Behind the control panel of a vacuum oven, a ball valve must be held so that it does not turn when the user works its knob with up to 2 N·m. Measured from the knob's axis and the panel's back, a plastic cup, 68 mm across at the panel, passes through a 68.5 mm hole, and its 2 mm floor ends 14.8 mm back; the valve's 12 mm threaded neck, 10 mm long, comes through that floor and takes a 6 mm nut; its body is 26 mm wide and 30 mm high, with 14.3 mm threaded pipe ends above and below, centred 15 mm behind the body's front. The panel's side wall stands 51 mm from the axis, the place is dry and indoors, and 1,000 a year are needed.

The valve sits deeper than the panel, so I bridge the cup with a hat of 1.2 mm DC01 steel. It is cut by laser, folded, welded to the panel's back and painted with it.

The hat's top lies against the cup's floor, and one nut on the valve's neck clamps cup, hat and valve together through a 12.6 mm hole. The sheet is thin enough to leave the nut its full thread. The hat's walls stand 73.6 mm apart, 2.8 mm clear of the cup on each side. Its 12 mm feet land outside the panel's hole and end 48.8 mm from the axis, inside the side wall.

Two tabs, 30.6 mm apart, flank the 30 mm body. It can turn only 1.3° before it meets them, and they then take 2000 / 26 = 77 N each, so the nut's friction need not hold the valve. The tabs are 7 mm deep and stop 2 mm short of the pipe ends.

CAD program (FreeCAD, mm):

```python
"""Valve bracket. A hat whose two tabs flank the valve's body and keep it from turning.
The origin lies on the knob's axis at the front of the valve's body, 16 mm behind the panel's back; z points forward, y up."""

import math

import FreeCAD as App
import Part
from FreeCAD import Vector

T = 1.2
CUP_DEPTH = 16
NECK_D = 12
VALVE_L = 30
O, X, Y, Z = Vector(0, 0, 0), Vector(1, 0, 0), Vector(0, 1, 0), Vector(0, 0, 1)


def flange(length, height, t=T):
    """A square bend of radius t and its flange: the outside corner lies along y, the sheet runs to -x, the flange to -z."""
    def point(x, z):
        return Vector(x, -length / 2, z)

    outer = -2 * t + 2 * t * math.sqrt(0.5)
    inner = -2 * t + t * math.sqrt(0.5)
    edges = [
        Part.Arc(point(-2 * t, 0), point(outer, outer), point(0, -2 * t)).toShape(),
        Part.makeLine(point(0, -2 * t), point(0, -height)),
        Part.makeLine(point(0, -height), point(-t, -height)),
        Part.makeLine(point(-t, -height), point(-t, -2 * t)),
        Part.Arc(point(-t, -2 * t), point(inner, inner), point(-2 * t, -t)).toShape(),
        Part.makeLine(point(-2 * t, -t), point(-2 * t, 0)),
    ]
    return Part.Face(Part.Wire(edges)).extrude(Vector(0, length, 0))


w, span, foot = VALVE_L + 0.6 - 2 * T, 76, 12
plate = Part.makeBox(span - 4 * T, w, T, Vector(-span / 2 + 2 * T, -w / 2, 0))
plate = plate.cut(Part.makeCylinder(NECK_D / 2 + 0.3, T + 2, Vector(0, 0, -1)))

tab = flange(46, 7).translated(Vector(w / 2 + 2 * T, 0, T))
wall = flange(w, CUP_DEPTH - 2 * T).rotated(O, X, 180).translated(Vector(span / 2, 0, 0))
rim = flange(w, foot).rotated(O, Y, -90).translated(Vector(span / 2 - T, 0, CUP_DEPTH))

bends = [tab.rotated(O, Z, angle) for angle in (90, 270)]
for angle in (0, 180):
    bends += [wall.rotated(O, Z, angle), rim.rotated(O, Z, angle)]

result = plate.multiFuse(bends).removeSplitter()
Part.show(result)
```
